A status lamp shines through the casing of a powered knee brace. This piece closes its window and lets the light out.

The datum is the window's middle, on the cover's outer surface.
- The cover's window is 22 × 8 mm with round ends, long side across the limb.
- Across the limb the surface is a superellipse of power 3, with a half width of 38.8 mm and a height of 43.3 mm, crowned at the datum. Along the limb it is nearly straight.
- A trim panel 1.1 mm thick lies on the cover, 0.1 mm off it, with a round-ended opening of 25.8 × 11.8 mm about the same middle.
- Nothing should catch on clothing, and the board behind should not show when the lamp is off.
- Indoor use, 100 a year.

The piece has to pass light, hide what lies behind and follow a curved cover. I print it in smoked resin: at 100 a year a mould for so small a curved piece is not worth making.

It measures 25 × 11 mm, which leaves 0.4 mm to the panel all round. It overlaps the cover's window by 1.5 mm on every side, and that border is the land for the glue, with 0.1 mm allowed for it.

At 1.1 mm thick it lies flush with the panel, so no edge catches. Both faces follow the cover's curve. Over 25 mm the surface drops by 0.5 mm, so a flat lens would rock on its middle and stand proud at its ends.

The part in FreeCAD (millimetres):

```python
"""Lamp lens.

X runs across the limb, Y along it and Z outward. The window's middle, on the cover's outer surface, lies at (0, 17, 61.3), not at the origin.
"""

import math
import FreeCAD as App
import Part
from FreeCAD import Vector

FRAME_Z = 18
CASING = [(-46, 38, 43), (30, 39.5, 43.5), (90, 42.5, 44), (140, 44, 46.5), (208, 44, 47.5)]
CASING_FULLNESS, CASING_FOOT, CASING_HEAD = (3, 3), (46, 2, 2, 2.35), (49, 2, 2, 2.9)
GLUE = 0.1
PANEL_T = 1.1
LENS = (25, 11)
LENS_Y = 17


def spline(points, start, end):
    """A smooth cubic curve through points at parameters 0, 1, 2 and so on, with these end derivatives."""
    last = len(points) - 1
    slopes, factors = [start], [0]
    for k in range(1, last):
        factors.append(1 / (4 - factors[-1]))
        slopes.append(((points[k + 1] - points[k - 1]) * 3 - slopes[-1]) * factors[-1])
    slopes.append(end)
    for k in range(last - 1, 0, -1):
        slopes[k] = slopes[k] - slopes[k + 1] * factors[k]

    after = [p + m * (1 / 3) for p, m in zip(points, slopes)]
    before = [p - m * (1 / 3) for p, m in zip(points, slopes)]
    poles = [points[0], after[0], *(after[k] * 2 - before[k + 1] for k in range(1, last)), before[-1], points[-1]]
    curve = Part.BSplineCurve()
    curve.buildFromPolesMultsKnots(poles, [4] + [1] * (last - 1) + [4], [float(k) for k in range(last + 1)], False, 3)
    return curve.toShape()


def quarter(centre, along, up, n):
    """A quarter of a superellipse from centre + along to centre + up. n: 2 an ellipse, 3 full, 6 nearly square."""
    turns = [k * math.pi / 800 for k in range(1, 400)]
    fine = [centre + along, *(centre + along * math.cos(t) ** (2 / n) + up * math.sin(t) ** (2 / n) for t in turns), centre + up]
    run = [0]
    for a, b in zip(fine, fine[1:]):
        run.append(run[-1] + (b - a).Length)
    points, i = [fine[0]], 0
    for k in range(1, 8):
        s = run[-1] * k / 8
        while run[i + 1] <= s:
            i += 1
        points.append(fine[i] + (fine[i + 1] - fine[i]) * ((s - run[i]) / (run[i + 1] - run[i])))
    points.append(fine[-1])
    step = run[-1] / 8
    return spline(points, up * (step / up.Length), along * (-step / along.Length))


def arch(row, fullness, base):
    """The section at x: it spans y0 to y1 on z = base, and is highest at y = mid."""
    x, y0, y1, rise, mid = row
    centre, up = Vector(x, mid, base), Vector(0, 0, rise - base)
    return Part.Wire([quarter(centre, Vector(0, y0 - mid, 0), up, fullness[0]),
                      quarter(centre, Vector(0, y1 - mid, 0), up, fullness[1]),
                      Part.LineSegment(Vector(x, y1, base), Vector(x, y0, base)).toShape()])


def rounded(row, depth, powers):
    """Rows that close an end over depth; powers say how full its lower edge, upper edge and crown stay."""
    x, y0, y1, rise, mid = row
    out = []
    for f in (0.12, 0.2, 0.3, 0.4, 0.5, 0.6, 0.7, 0.8, 0.87, 0.93, 0.97, 0.99, 1):
        s = math.sqrt(1 - f * f)
        low, high, crown = ((1 - s ** p) ** (1 / p) for p in powers)
        out.append((x + depth * (1 - s), mid + (y0 - mid) * low, mid + (y1 - mid) * high, rise * crown, mid))
    return out


def even(rows, count):
    """Rows at even steps, on curves that pass through the given ones and never overshoot them."""
    steps = [math.hypot(b[0] - a[0], max(abs(v - u) for u, v in zip(a[1:4], b[1:4]))) for a, b in zip(rows, rows[1:])]
    rates = [[(v - u) / h for u, v in zip(a, b)] for a, b, h in zip(rows, rows[1:], steps)]
    slopes = [rates[0], *([2 * p * q / (p + q) if p * q > 0 else 0 for p, q in zip(a, b)] for a, b in zip(rates, rates[1:])), rates[-1]]
    out = []
    for i in range(count):
        s, k = i * sum(steps) / (count - 1), 0
        while k < len(steps) - 1 and s > steps[k]:
            s, k = s - steps[k], k + 1
        t, h = s / steps[k], steps[k]
        out.append([(1 + 2 * t) * (1 - t) ** 2 * a + t * (1 - t) ** 2 * h * p + t * t * (3 - 2 * t) * b + t * t * (t - 1) * h * q
                    for a, b, p, q in zip(rows[k], rows[k + 1], slopes[k], slopes[k + 1])])
    return out


def hull(rows, fullness, start, end, wall=0.0, base=0.0, count=36):
    """A smooth half body along X through rows (x, y0, y1, rise, mid), standing on z = base and wall inside those rows."""
    def slope(k, i):
        before, after = rows[max(k - 1, 0)], rows[min(k + 1, len(rows) - 1)]
        return math.hypot(1, (after[i] - before[i]) / (after[0] - before[0]))

    laid = [(x, y0 + wall * slope(k, 1), y1 - wall * slope(k, 2), rise - wall * slope(k, 3), mid) for k, (x, y0, y1, rise, mid) in enumerate(rows)]
    first = rounded((laid[0][0] + wall, *laid[0][1:]), start[0] - wall, start[1:])
    last = rounded((laid[-1][0] - wall, *laid[-1][1:]), wall - end[0], end[1:])
    sections = even(first + laid[1:-1] + last[::-1], count)
    return Part.makeLoft([arch(row, fullness, base) for row in sections[::-1]], True, False, False, 8)


def casing(wall=0.0, base=0.0):
    """The casing's outer body, or what lies a wall's thickness inside it (outside it, if negative)."""
    rows = [(y, -half, half, rise, 0) for y, half, rise in CASING]
    body = hull(rows, CASING_FULLNESS, CASING_FOOT, CASING_HEAD, wall, base)
    body.Placement = App.Placement(Vector(0, 0, FRAME_Z), App.Rotation(Vector(0, 0, 1), 90))
    return body


def oval(size, y, height=100):
    """A block with round corners, standing on z = 0."""
    length, width = size
    block = Part.makeBox(length, width, height, Vector(-length / 2, y - width / 2, 0))
    corners = [e for e in block.Edges if e.BoundBox.ZLength > height / 2]
    return block.makeFillet(width / 2 - 0.3, corners)


# A layer that is glued onto the main cover
lens = oval(LENS, LENS_Y).common(casing(-GLUE - PANEL_T))
lens = lens.cut(casing(-GLUE, -0.02))

result = lens
Part.show(result)
```
